Between a motor's worm and the last gear of a toy robot's drive sits one turning piece that meshes with both. It runs on a fixed 2 mm steel pin between two plastic walls 13.8 mm apart; distances count from the inner wall's face. The acetal worm has one start, module 0.5 and 5 mm pitch diameter, and its axis crosses 9.95 mm out, 8.75 mm from the pin; one turn of this piece takes 25 of the worm. The acetal output gear has 34 long teeth of module 0.6, shifted inward by 0.35 module to 21.5 mm across their tips, and is 4 mm wide, starting 0.45 mm out. Its shaft is 13.2 mm from the pin, and it slides 0.6 mm outward when its clutch slips. The tooth force there is then 12 N, or 20 N if dry. The outer wall has a pocket round the pin, 4.6 mm across. Speed is about 260 rpm, greased; 40,000 a year.

The centre distances settle the tooth counts: 25 teeth of module 0.5 for the worm, and 26.4 / 0.6 − 34 = 10 teeth for the pinion. Both are moulded in one piece of PA6, which runs well against acetal.

The worm wheel's teeth are straight, so it leaves the mould without turning, and slightly thin to clear the worm's slant. It is 3.5 mm wide, centred on the worm. Ten teeth would be undercut, so the pinion is shifted outward by 0.35 module. This leaves 1.2 mm between tooth root and bore. The pinion is 6 mm wide, so it still covers the output gear after its 0.6 mm slide.

The bore is 2.2 mm and straight for 11 mm, past the middle of both meshes, which keeps the gear from rocking on its pin; only its outer mouth flares. At 13.5 mm long the piece has 0.3 mm of end play. Its 6 mm boss bears on the wall round the pocket, where the gate's remnant runs free. The wheel is hollowed 2.5 mm deep round this boss. That leaves 1 mm of its width, but the 7.8 mm shoulder behind it makes the hollow's floor 2.75 mm thick.

CAD program (FreeCAD, mm):

```python
"""Compound gear. Pinion and worm wheel in one.

z = 0 is the gear's inner end, 0.15 mm out from the inner wall's face, and z points to the outer wall.
MOTOR_X (the worm's axis) and GEAR_X (the gear's inner end) count from the robot's middle.
"""

from math import acos, cos, degrees, pi, radians, sin, tan
import FreeCAD as App
import Part
from FreeCAD import Vector

DRAFT = 1
WORM_MODULE, SPUR_MODULE, PRESSURE_ANGLE, BACKLASH, DEDENDUM = 0.5, 0.6, 20, 0.06, 1.55
WORM_TEETH = 25
PINION_TEETH = 10
PINION_SHIFT = 0.35
PINION_ADDENDUM = 0.95
MOTOR_X = 30
GEAR_X, GEAR_LENGTH, GEAR_NOSE = 20.2, 13.5, 0.3
WORM_WHEEL_WIDTH, WORM_WHEEL_RIM, PINION_WIDTH, IDLER_HUB, IDLER_SHOULDER, IDLER_LAND = 3.5, 8.4, 6, 4, 7.8, 11
IDLER_BOSS = 6
PIN_D = 2
RUN_PLAY = 0.2


def boss(d, root, tip, draft):
    """Drafted boss or cored hole, of diameter d at the height root."""
    radii = [d / 2, d / 2 - abs(tip - root) * tan(radians(draft))][:: 1 if tip > root else -1]
    return Part.makeCone(*radii, abs(tip - root), Vector(0, 0, min(root, tip)))


def polar(radius, angle):
    return radius * cos(radians(angle)), radius * sin(radians(angle))


def gear_outline(module, teeth, height, shift=0, addendum=1, backlash=BACKLASH):
    """Involute teeth with fully rounded roots, the first one on +x."""
    pitch, alpha = module * teeth / 2, radians(PRESSURE_ANGLE)
    base, tip, root = pitch * cos(alpha), pitch + module * (addendum + shift), pitch - module * (DEDENDUM - shift)
    involute = lambda a: tan(a) - a
    half = lambda r: (module * (pi / 2 + 2 * shift * tan(alpha)) - backlash) / (2 * pitch) + involute(alpha) - involute(acos(min(base / r, 1)))
    gap = pi / teeth - half(base)
    foot, middle = root / (cos(gap) - sin(gap)), base + 0.4 * (tip - base)
    outline = []
    for k in range(teeth):
        at = lambda r, a: Vector(*polar(r, degrees(a) + 360 * k / teeth), height)
        outline += [
            Part.LineSegment(*[at(r, -half(r)) for r in (foot, base)]),
            Part.Arc(*[at(r, -half(r)) for r in (base, middle, tip)]),
            Part.Arc(at(tip, -half(tip)), at(tip, 0), at(tip, half(tip))),
            Part.Arc(*[at(r, half(r)) for r in (tip, middle, base)]),
            Part.LineSegment(*[at(r, half(r)) for r in (base, foot)]),
            Part.Arc(at(foot, half(foot)), at(root, pi / teeth), at(foot, 2 * pi / teeth - half(foot))),
        ]
    return Part.Face(Part.Wire([curve.toShape() for curve in outline]))


start, nose = MOTOR_X - GEAR_X - WORM_WHEEL_WIDTH / 2, GEAR_NOSE
# the wheel's teeth are straight instead of helical, to leave the mould, and thinner to clear the worm's slant
wheel = gear_outline(WORM_MODULE, WORM_TEETH, start, backlash=2 * BACKLASH).extrude(Vector(0, 0, WORM_WHEEL_WIDTH))
pinion = gear_outline(SPUR_MODULE, PINION_TEETH, nose, PINION_SHIFT, PINION_ADDENDUM).extrude(Vector(0, 0, PINION_WIDTH))
shoulder = boss(IDLER_SHOULDER, start, nose + PINION_WIDTH, DRAFT)
hub = boss(IDLER_HUB, nose, 0, DRAFT)
gear = wheel.fuse(shoulder).fuse(pinion).fuse(hub)
gear = gear.cut(boss(WORM_WHEEL_RIM, start + WORM_WHEEL_WIDTH, start + 1, 5))
gear = gear.fuse(boss(IDLER_BOSS, start + 1, GEAR_LENGTH, DRAFT)).removeSplitter()
gear = gear.cut(Part.makeCylinder((PIN_D + RUN_PLAY) / 2, GEAR_LENGTH))  # straight under both meshes, so that the gear doesn't rock on its pin; its mouth is flared
gear = gear.cut(boss(PIN_D + RUN_PLAY, IDLER_LAND, GEAR_LENGTH, -3))

result = gear.removeSplitter()
Part.show(result)
```
